Under a drone's belly hangs a water lance, and this part carries it together with the hose's inlet. Measured from the hose's axis, X forward, it is held by M3 screws at (48, ±19) and (100, ±19), which go up to the belly; from below it takes the inlet block on M3 at (-5, ±5) and two lance clamps on M3 at (68, ±12.5) and (152, ±12.5). A snagged hose pulls down with 150 N, and the jet pushes back with 17 N. A camera 29 mm above it, at X 116, looks down through lenses at Y ±38 and a sensor at Y -25, which must see past. A 2 mm safety cable for the hose also needs an anchor near the inlet. It works in spray, and we make 1,000 a year.

Everything bolts to two parallel faces, so a flat plate is enough. It is laser-cut from 3 mm 6061-T6, with all its holes cut in the same pass.

The hose hangs 48 mm behind the first mounts, so the snag decides the thickness. The plate is 28 mm wide back there, and at X 36, where it begins to widen, 150 N × 36 mm over 28 × 3² / 6 = 42 mm³ gives 129 MPa. Yield is about 240. At 2 mm the stress would be 290 MPa and the plate would stay bent.

It is 48 mm wide around the four belly screws. Ahead of them it narrows to a 22 mm waist from X 111 to 140, so the camera's lenses and sensor look past it on both sides, then widens again for the front clamp. A 3.4 mm hole at (31, -5) anchors the safety cable. Corners are rounded by 3 mm.

The part in CadQuery (millimetres):

```python
"""Payload plate."""

import cadquery as cq

PLATE_T = 3
KIT_MOUNTS, KIT_Y = {"short": (48, 11.5), "long": (100, 22.5)}, 19  # station, spacer length
CLAMP_X = (68, 152)
CLAMP_SCREW_Y = 12.5
ELBOW_X = (-10, 24)
ELBOW_SCREWS = [(-5, 5), (-5, -5)]
SIDES = (1, -1)


def both_sides(half):
    return [*half, *[(x, -y) for x, y in half[::-1]]]


PLATE_HALF = [(ELBOW_X[0], 14), (36, 14), (41, 24), (105, 24), (111, 11), (140, 11), (146, 18), (164, 17)]  # the down camera looks past its waist
PLATE_HOLES = [*ELBOW_SCREWS, *[(x, side * KIT_Y) for x, _ in KIT_MOUNTS.values() for side in SIDES], *[(x, side * CLAMP_SCREW_Y) for x in CLAMP_X for side in SIDES]]
TETHER_X = 31

plate = (
    cq.Workplane("XY")
    .polyline(both_sides(PLATE_HALF))
    .close()
    .extrude(PLATE_T)
    .edges("|Z")
    .fillet(3)
    .faces(">Z")
    .workplane(origin=(0, 0, PLATE_T))
    .pushPoints([*PLATE_HOLES, (TETHER_X, -5)])
    .hole(2 * 1.7)
)

result = plate
```
